- When the cubicle's earthing switch closes, its bar pushes this part, which moves a slider inside the breaker's truck; the slider then blocks racking.
- Datum: the truck's middle and the floor. The bar runs 50 to 64 mm above the floor and pushes from 323 to 309 mm off the middle.
- The truck's side wall has its outer face at 299 mm. Its opening is 5 mm wide and 13 mm high, centred 33 mm above the floor.
- The slider is a 4 mm steel plate with M4 threads at 248 and 264 mm, 33 mm above the floor. Its side face lies 2 mm from the opening's centre line. It is already in the truck when this part is added.
- The return spring pushes back with 1.1 N/mm × 26 mm = 29 N at the end of travel.
- Everywhere but in the test position, a catch in the truck holds the slider still. This part must then stop the bar, so that the earthing switch can't close. How hard the switch's drive pushes the bar is not given.
- 1500 a year, for a dusty room with occasional condensation.

The bar pushes higher than the slider runs, and outside the truck's wall. The shoe is therefore an L, cut by laser from 4 mm S235 and zinc plated. No bend is needed.

- **Shank:** 12 mm high, with 0.5 mm to spare on every side of the opening. It goes in from outside, since the tall head could not pass through.
- **Head:** 9 mm wide, with its outer face at 323 mm. It rises to 64 mm, so the bar meets it over nearly its full height. Its inner edge stands at 314 mm, and after 14 mm of travel it is still 1 mm from the wall.
- **Screw holes:** two of 4.5 mm, 16 mm apart. The bar pushes up to 31 mm above them and tries to tilt the shoe, which a single screw would not prevent.

Against the spring, strength is no issue. With the bar at the very top, the head's root sees 29 N × 25 mm / 54 mm³ = 13 MPa.

Against the catch, strength is still open. The head's root yields at 235 MPa × 54 mm³ / 25 mm = 508 N, and a hand on the earthing switch's lever may push the bar harder than that. Before the shoe is made, the switch's drive must be known to push the bar with 330 N at most, which leaves 1.5 against yield, or get a stop of its own in the cubicle.

CAD program (CadQuery, mm):

```python
"""Interlock shoe. Screwed to the slider through the truck's side wall. Its head rises to the cubicle's bar, which runs along the truck's whole travel,
50 to 64 above the floor. x is measured from the truck's middle; y points up, from the screws' line 33 above the floor; z = 0 is the middle of the thickness"""

import cadquery as cq

TRAY_HALF = 299
INTERLOCK = (-16, 33)
INTERLOCK_TRAVEL = 14
SHOE_H = 12
SHOE_HEAD_W = 9
SHOE_TOP_Z = 64
SHOE_SCREW_YS = (248, 264)
LINK_T = 4

half, root, neck, top = SHOE_H / 2, SHOE_SCREW_YS[0] - 7, TRAY_HALF + INTERLOCK_TRAVEL + 1, SHOE_TOP_Z - INTERLOCK[1]

result = (
    cq.Workplane("XY")
    .polyline([(root, -half), (neck + SHOE_HEAD_W, -half), (neck + SHOE_HEAD_W, top), (neck, top), (neck, half), (root, half)])
    .close()
    .extrude(LINK_T / 2, both=True)
    .edges("|Z and <X").fillet(3)
    .edges("|Z and >X and <Y").fillet(5)
    .edges("|Z and >Y").fillet(2)
    .edges(cq.selectors.NearestToPointSelector((neck, half, 0))).fillet(1)
    .faces(">Z").workplane(origin=(0, 0, 0))
    .pushPoints([(y, 0) for y in SHOE_SCREW_YS])
    .hole(2 * 2.25)
)
```
